- Job: catch the drive end of a three-wheeled warehouse truck when it starts to roll sideways.
- It sits under a flat steel plate 15 mm thick, whose underside is 70 mm above the floor. The plate has a 13.5 mm hole at the pad's centre, open from above.
- The hole lies 499 mm from the line about which the truck tips.
- The pad must touch before 3 degrees of roll, and clear floor joints by at least 15 mm in normal running.
- Another plate has a corner 65 mm behind the hole's centre and 25 mm outward.
- Load: up to 22 kN downward, with a sideways scrape of 0.4 times that.
- Indoor concrete floor. 240 a year.

Three degrees at 499 mm is 26 mm of drop, so the pad must be at least 44 long. The 15 mm of floor clearance allows 55. I take 50, which leaves 20. The pad's outer edge, 534 mm from the line, then touches at about 2.1 degrees.

A slice of 70 mm round bar in S355 does the job with one saw cut at each end. A tilted truck sets it down on its edge, 35 mm from the centre. Scraping can shift the line of force 0.4 x 50 = 20 mm further out at the plate. The bolt then holds 22 x 20 / 35 = 12.6 kN, or 149 MPa in M12.

One blind M12 hole, 32 deep, takes a bolt from above. The floor side stays unbroken, with 18 mm of steel under the hole, and one bolt frees a worn pad. Paint is enough indoors.

The part in CadQuery (millimetres):

```python
"""Stabiliser pad."""

import cadquery as cq

GROUND = 70
PAD_D = 70
PAD_CLEAR = 20

result = (
    cq.Workplane("XY")
    .circle(PAD_D / 2)
    .extrude(-(GROUND - PAD_CLEAR))
    .cut(cq.Workplane("XY").circle(12 / 2).extrude(-32))
)
```
